Fingers and clothing must stay out of the belt under a drive worn on a child's leg. The guard closes that space from below. Datum: the frame's underside, on the screw's axis.

- Fixing: two M3 threads in the frame, 18.2 mm behind the axis and 4.9 mm to each side, inside the belt's loop. The room between its strands is 16.8 mm wide there, from tooth tip to tooth tip.
- Belt: from 3.5 to 9.5 mm down. Ball nut: down to 25.5 mm.
- Cover around it: inside radius 15.5 mm about the motor, 33.8 mm behind; half width 18.5 mm at the screw; front wall 17 mm ahead; lower edge 34 mm down, 36 mm at the back. It screens the belt's sides, but its round back is an open lattice.
- Screw: 7.5 mm, slides through the floor and stays in place when the guard comes off for a new belt.
- A 1.5 mm sensor lead passes 10.5 mm ahead and 16.5 mm to the left, and must be held.
- The motor above needs cooling air.
- The motor's four M3 screw heads, 5.5 mm wide and 3 mm high, stand under the frame on a 24 mm circle about the motor's axis: ahead, behind and to each side. To tension the belt they slide with the motor, up to 1 mm ahead and 0.3 mm back.
- 20 a year.

It is a thin tray with posts, slots and a clip, and carries no load. Printed PA12 makes it in one piece, and the filler of its slot as another, without a tool.

The wall is 1.2 mm and the floor 1.5 mm, 0.4 mm inside the cover. Its front part stops 12 mm below the frame, since the cover screens the belt there; only the round back rises to the frame.

Two posts stand inside the belt's loop and carry the screws up to the frame. The screw heads sit deep in wells from below, so M3 × 20 screws are long enough.

The floor has a 10 mm hole for the screw and an 8.5 mm slot from there through the front. The guard drops, moves back, and lets the 7.5 mm screw out by the slot.

Left open, the slot fails the first need. Ahead of the screw it is 8.5 mm wide and 13 mm long, and a child's finger or a fold of cloth can get in; the turning ball nut is 8 mm up and the belt 24 mm. So a loose plate, the filler, closes it: 12.6 × 11.4 × 1.5 mm. It slides from the front into a groove on the floor, with 0.2 mm of room on each side, and the groove's rails end 3.4 mm below the nut. Their closed ends behind and the cover's front wall, 0.4 mm ahead, keep it in without a catch. Round the screw no gap is then wider than 3.3 mm.

For a new belt the guard first drops 5 mm, and a pick pushes the filler out ahead, under the cover's edge; only then can the guard move back. The filler must be in again before the guard is raised, since the guard also fits without it. It is a piece of its own, a plain plate of the size above, and needs its own line in the parts list; the program draws only the guard, with the groove for it.

Nine slots of 2.5 × 22 mm in the back admit air but no finger. The lead snaps into a clip through a 1.2 mm slit.

CAD program (FreeCAD, mm):

```python
"""Belt guard, with a groove for the loose filler of its slot. The origin is on the screw's axis, 31 mm above the frame's underside; x points ahead, y to the left, z up."""

import math
import FreeCAD as App
import Part
from FreeCAD import Vector

CLEAR = {2: 2.4, 3: 3.4, 4: 4.5}
MOTOR_X = -33.8
COVER_R = 17.5
COVER_STEP = 3
COVER_NOSE = 19
COVER_WALL = 2
STEP_FROM, STEP_TO = -14, -5
MOTOR_PCD = 24
FRAME_NOSE = COVER_NOSE - COVER_WALL
FRAME_LOW = -31
GUARD_WALL, GUARD_GAP, GUARD_LOW, GUARD_RIM, GUARD_HOLE, GUARD_SLOT = 1.2, 0.4, -64.5, -43, 10, 8.5
GUARD_POST, GUARD_POST_D, GUARD_WELL_D, GUARD_WELL_BORE, GUARD_SEAT = (-18.2, 4.9), 5.6, 8.6, 6.2, -45.5
GUARD_VENT, GUARD_VENTS, GUARD_VENT_STEP, GUARD_VENT_Z = (2.5, 22), 9, 20, -49  # slots in its round back let air reach the underside of the motor's plate
FILLER_FROM, FILLER_W, FILLER_T, FILLER_GAP = 5, 12.6, 1.5, 0.2  # a loose plate closes the slot, and the cover's front wall keeps it in its groove
LEAD_D = 1.5
LEAD_WAY = (10.5, 16.5)
LEAD_CLIP_D = 5.5
UPWARD = Vector(0, 0, 1)


def on_circle(diameter, count=4, start=45):
    return [(diameter / 2 * math.cos(a), diameter / 2 * math.sin(a)) for a in (math.radians(start + 360 * k / count) for k in range(count))]


def plan(radius, nose, corner, z):
    """Outline of cover, frame and guard at height z: round behind the motor, and wider by a smooth step round the nut."""
    wide = radius + COVER_STEP
    run, rise = (STEP_TO - STEP_FROM) / 2, COVER_STEP / 2
    bend = (run ** 2 + rise ** 2) / (2 * rise)
    half = math.atan2(rise, run)
    dx, dy = bend * math.sin(half), bend * (1 - math.cos(half))
    middle = Vector(STEP_FROM + run, radius + rise, z)
    inset = corner * (1 - math.sqrt(0.5))
    side = [
        Part.LineSegment(Vector(MOTOR_X, radius, z), Vector(STEP_FROM, radius, z)).toShape(),
        Part.Arc(Vector(STEP_FROM, radius, z), Vector(STEP_FROM + dx, radius + dy, z), middle).toShape(),
        Part.Arc(middle, Vector(STEP_TO - dx, wide - dy, z), Vector(STEP_TO, wide, z)).toShape(),
        Part.LineSegment(Vector(STEP_TO, wide, z), Vector(nose - corner, wide, z)).toShape(),
        Part.Arc(Vector(nose - corner, wide, z), Vector(nose - inset, wide - inset, z), Vector(nose, wide - corner, z)).toShape(),
    ]
    front = Part.LineSegment(Vector(nose, wide - corner, z), Vector(nose, corner - wide, z)).toShape()
    other = [e.mirror(Vector(0, 0, 0), Vector(0, 1, 0)) for e in reversed(side)]
    back = Part.Arc(Vector(MOTOR_X, -radius, z), Vector(MOTOR_X - radius, 0, z), Vector(MOTOR_X, radius, z)).toShape()
    return Part.Face(Part.Wire(side + [front] + other + [back]))


MOTOR_SCREWS = on_circle(MOTOR_PCD, start=0)

radius, nose = COVER_R - COVER_WALL - GUARD_GAP, FRAME_NOSE - GUARD_GAP
posts = [Vector(GUARD_POST[0], side * GUARD_POST[1], GUARD_LOW) for side in (-1, 1)]
height, rim_height = FRAME_LOW - GUARD_LOW, GUARD_RIM - GUARD_LOW
floor = GUARD_LOW + 1.5

outline = plan(radius, nose, 2, GUARD_LOW).extrude(UPWARD * height)
part = outline.cut(plan(radius - GUARD_WALL, nose - GUARD_WALL, 1, floor).extrude(UPWARD * height))
part = part.cut(Part.makeBox(60, 60, 20, Vector(MOTOR_X + 8, -30, GUARD_RIM)))  # the cover's band takes over beside the belt

for post in posts:
    part = part.fuse(Part.makeCylinder(GUARD_WELL_D / 2, rim_height, post))
    part = part.fuse(Part.makeCylinder(GUARD_POST_D / 2, height, post)).removeSplitter()
    part = part.cut(Part.makeCylinder(GUARD_WELL_BORE / 2, GUARD_SEAT - GUARD_LOW, post))
    part = part.cut(Part.makeCylinder(CLEAR[3] / 2, height + 2, post - UPWARD))
part = part.cut(Part.makeCylinder(GUARD_HOLE / 2, height, Vector(0, 0, GUARD_LOW - 1)))

w, h = GUARD_VENT[0] / 2, (GUARD_VENT[1] - GUARD_VENT[0]) / 2
low, high = GUARD_VENT_Z - h, GUARD_VENT_Z + h
vent = Part.Face(Part.Wire([
    Part.LineSegment(Vector(MOTOR_X, -w, low), Vector(MOTOR_X, -w, high)).toShape(),
    Part.Arc(Vector(MOTOR_X, -w, high), Vector(MOTOR_X, 0, high + w), Vector(MOTOR_X, w, high)).toShape(),
    Part.LineSegment(Vector(MOTOR_X, w, high), Vector(MOTOR_X, w, low)).toShape(),
    Part.Arc(Vector(MOTOR_X, w, low), Vector(MOTOR_X, 0, low - w), Vector(MOTOR_X, -w, low)).toShape(),
])).extrude(Vector(-COVER_R, 0, 0))
for k in range(GUARD_VENTS):
    turn = GUARD_VENT_STEP * (k - (GUARD_VENTS - 1) / 2)
    part = part.cut(vent.rotated(Vector(MOTOR_X, 0, 0), UPWARD, turn))

for x, y in MOTOR_SCREWS[1:]:  # room for the motor's screws
    part = part.cut(Part.makeCylinder(4, 3.5, Vector(MOTOR_X + x, y, FRAME_LOW - 3.5)))

# the load cell's lead is pressed into this clip
lead = Vector(LEAD_WAY[0], LEAD_WAY[1], GUARD_LOW)
clip = Part.makeCylinder(LEAD_CLIP_D / 2, rim_height, lead).rotated(lead, UPWARD, 90)
part = part.fuse(clip.common(outline)).removeSplitter()
part = part.cut(Part.makeCylinder(LEAD_D / 2 + 0.05, rim_height, lead).rotated(lead, UPWARD, 90))
part = part.cut(Part.makeBox(LEAD_D - 0.3, LEAD_CLIP_D, rim_height, lead - Vector((LEAD_D - 0.3) / 2, 0, 0)))

groove_w, groove_h = FILLER_W + 2 * FILLER_GAP, FILLER_T + 2 * FILLER_GAP
rails_w = groove_w + 2 * GUARD_WALL
# rails for the filler, closed behind
part = part.fuse(Part.makeBox(nose - FILLER_FROM + GUARD_WALL, rails_w, groove_h + GUARD_WALL, Vector(FILLER_FROM - GUARD_WALL, -rails_w / 2, floor))).removeSplitter()
# its groove, open through the front
part = part.cut(Part.makeBox(FRAME_NOSE, groove_w, groove_h, Vector(FILLER_FROM, -groove_w / 2, floor)))
# the spindle leaves by this slot when the guard is taken off for the belt
part = part.cut(Part.makeBox(FRAME_NOSE, GUARD_SLOT, rim_height, Vector(0, -GUARD_SLOT / 2, GUARD_LOW)))

result = part.removeSplitter()
Part.show(result)
```
